Under the ceiling of a clean bench, a germicidal UV tube hangs close behind a row of plastic LED lamps. UV would yellow and embrittle them, so something must stand between.

Datum: ceiling underside above the UV tube's axis; y towards the back, z up, in mm.

- UV tube: 26 across, 895 long, axis at z −22.8. Its end holders reach y −14 and z −36.8.
- Nearest LED lamp: 1,170 long, rear face at y −44, bottom at z −37. Lamp and tube share the same mid-length.
- Nothing may hang below z −50, to keep the work space clear.
- The ceiling is flat painted steel sheet.
- Wiped with 70% ethanol.
- 400 a year.

Any straight line from tube to lamp has to be cut, within a 30 mm space. A plain L of 1.2 mm DC01 sheet does it: laser-cut, one fold, welded to the ceiling and painted with it.

The upright leg drops 43 mm. Both tube and lamps end at about 37 mm, so light that slips under the edge is already heading down and cannot climb back to a lamp. The length is 1,170 mm, the full length of the lamp rather than that of the shorter tube, because UV also leaves the tube at a slant.

The 18 mm top leg gives room for spot welds. It points towards the tube and ends 3 mm short of the holders. The upright leg stands 9 mm behind the lamp, which leaves room to unclip it.

The part in OpenSCAD (millimetres):

```openscad
// Lamp shade. z = 0 is the ceiling's underside; y = 0 is the upright leg's face
// towards the lamp, which lies at y -35 from the brief's datum.

$fn = 96;

T = 1.2;
BEND_R = 2;                                // inside radius of the bends
HEADER_Z = 1287;
DECK_Z = 1330;
LED_L = 1170;
points = [[18, 0], [0, 0], [0, HEADER_Z - DECK_Z]];

function arc(c, r, a, b, n = $fn / 4) =
    [for (i = [0:n]) let (w = a + (b - a) * i / n) c + r * [cos(w), sin(w)]];

module profile() {
    // both arcs of the bend share one centre
    centre = points[1] + (BEND_R + T) * [1, -1];
    polygon(concat(
        [points[0]],
        arc(centre, BEND_R + T, 90, 180),
        [points[2], points[2] + [T, 0]],
        arc(centre, BEND_R, 180, 90),
        [points[0] - [0, T]]
    ));
}

rotate([90, 0, 90])
    linear_extrude(height = LED_L, center = true)
        profile();
```
